In a toy car's gearbox, this gear takes the drive from a countershaft and turns a steel shaft at a 2.5:1 reduction. The driving gear is nylon, with 12 teeth of module 0.5 and a profile shift of +0.3, and its axis is 10.45 mm away. Measured from the shaft's inner end, the shaft has a 2.6 mm knurl up to a shoulder at 3.5 mm. The driving teeth run from -0.9 to 3.8 mm; a larger wheel turns just inboard of -0.9, and a bush's flange begins at 3.8. Stall torque on the shaft is 40 mN m and free speed 1,600 rpm, in light grease. 200,000 a year.

A 2.5:1 step from 12 teeth takes 30. The driving gear's shift of +0.3 is answered with -0.3 here, so the pair keeps its standard centre distance, less the 0.05 mm by which the axes are drawn in.

Acetal suits a nylon partner, since unlike plastics wear each other less, and moulding gives the teeth and bore in one shot. The gear is 3.5 mm wide, which fits between wheel and bush with 0.9 and 0.3 mm to spare. At stall the tooth force is 40 / 7.5 = 5.3 N, or about 10 MPa at the tooth's root.

The 2.5 mm bore is pressed over the 2.6 mm knurl, up to the shoulder, so no key or screw is needed. Both faces are dished 0.9 mm deep between hub and rim. This leaves a 1.7 mm web, nearer the rim's thickness, so the gear shrinks evenly and stays round.

The part in build123d (millimetres):

```python
"""Pivot gear."""

import math
from build123d import *

DRAFT, FINE_DRAFT = 1.0, 0.6
BOX_MODULE = 0.5
BACKLASH = 0.12
PIVOT_TEETH = 30
SECOND_SHIFT = 0.3
PIVOT_GEAR_WIDTH = 3.5
BOX_DISH = 0.9
KNURL_BORE = 2.5


def lean(height, angle=DRAFT):
    return abs(height) * math.tan(math.radians(angle))


def outline(points, z, grow=0.0):
    """A counter-clockwise plan at the height z, moved outward by grow."""
    flat, spots = [Vector(p[0], p[1], z) for p in points], []
    for a, b, c in zip(flat[-1:] + flat, flat, flat[1:] + flat[:1]):
        m, n = ((q - p).normalized().cross(Vector(0, 0, 1)) for p, q in ((a, b), (b, c)))
        spots.append(b + (m + n) * (grow / max(1 + m.dot(n), 0.4)))
    corners, edges = [k for k, p in enumerate(points) if len(p) == 2], []
    for i, j in zip(corners, corners[1:] + [corners[0] + len(points)]):
        run = [spots[k % len(spots)] for k in range(i, j + 1)]
        edges.append(Edge.make_line(*run) if len(run) == 2 else Edge.make_spline(run))
    return Wire(edges)


class Post(BasePartObject):
    """A round boss or hole, d across at z0, that narrows toward z1 by the draft."""

    def __init__(self, d, z0, z1, draft=FINE_DRAFT, mode=Mode.ADD):
        plane = Plane((0, 0, z0), x_dir=(1, 0, 0), z_dir=(0, 0, z1 - z0))
        tip = d / 2 - lean(z1 - z0, draft)
        solid = Solid.make_cone(d / 2, tip, abs(z1 - z0), plane) if draft else Solid.make_cylinder(d / 2, abs(z1 - z0), plane)
        super().__init__(solid, mode=mode)


class Bore(Post):
    """A hole, d across at z0, that runs to z1 and has a lead-in at z0."""

    def __init__(self, d, z0, z1, draft=0.0, lead=0.3):
        super().__init__(d, z0, z1, draft, Mode.SUBTRACT)
        Post(d + 2 * lead, z0, z0 + math.copysign(lead + 0.1, z1 - z0), 45, Mode.SUBTRACT)


class Turned(BasePartObject):
    """A section of (radius, z) points revolved about z."""

    def __init__(self, points, mode=Mode.ADD):
        section = Plane.XZ * Face(outline(points, 0))
        super().__init__(Solid.revolve(section, 360, Axis.Z), mode=mode)


class Teeth(BaseSketchObject):
    """A 20 degree involute gear with a tooth on +x."""

    def __init__(self, module, count, shift=0.0, rotation=0.0):
        pitch, angle = module * count / 2, math.radians(20)
        base, tip, root = pitch * math.cos(angle), pitch + module * (1 + min(shift, 0.25)), pitch - module * (1.25 - shift)
        involute = lambda r: math.tan(a := math.acos(min(base / r, 1))) - a
        thick = module * (math.pi / 2 + 2 * shift * math.tan(angle)) - BACKLASH / 2
        half = lambda r: thick / (2 * pitch) + involute(pitch) - involute(r)
        start, edges = max(base, root), []
        radii = [root] * (root < base - 0.15) + [start + (tip - start) * k / 3 for k in range(4)]
        radii[0] = root
        spot = lambda r, a: Vector(r * math.cos(a), r * math.sin(a))
        for k in range(count):
            mid, step = 2 * math.pi * k / count, 2 * math.pi / count
            rise, fall = ([spot(r, mid + way * half(r)) for r in radii] for way in (-1, 1))
            edges += [Edge.make_spline(rise), Edge.make_three_point_arc(rise[-1], spot(tip, mid), fall[-1]), Edge.make_spline(fall[::-1])]
            edges.append(Edge.make_three_point_arc(fall[0], spot(root, mid + step / 2), spot(root, mid + step - half(root))))
        super().__init__(Face(Wire(edges)), rotation=rotation)


def dish(inner, outer, width, depth):
    """Cores a gear's web out from both faces."""
    for z, way in ((0, 1), (width, -1)):
        Turned([(inner, z), (inner + 0.1, z + way * depth), (outer - 0.1, z + way * depth), (outer, z)], Mode.SUBTRACT)


with BuildPart() as gear:
    with BuildSketch():
        Teeth(BOX_MODULE, PIVOT_TEETH, -SECOND_SHIFT)
    extrude(amount=PIVOT_GEAR_WIDTH)
    dish(3.6, 5.5, PIVOT_GEAR_WIDTH, BOX_DISH)
    Bore(KNURL_BORE, PIVOT_GEAR_WIDTH, 0, lead=0.2)

result = gear.part
```
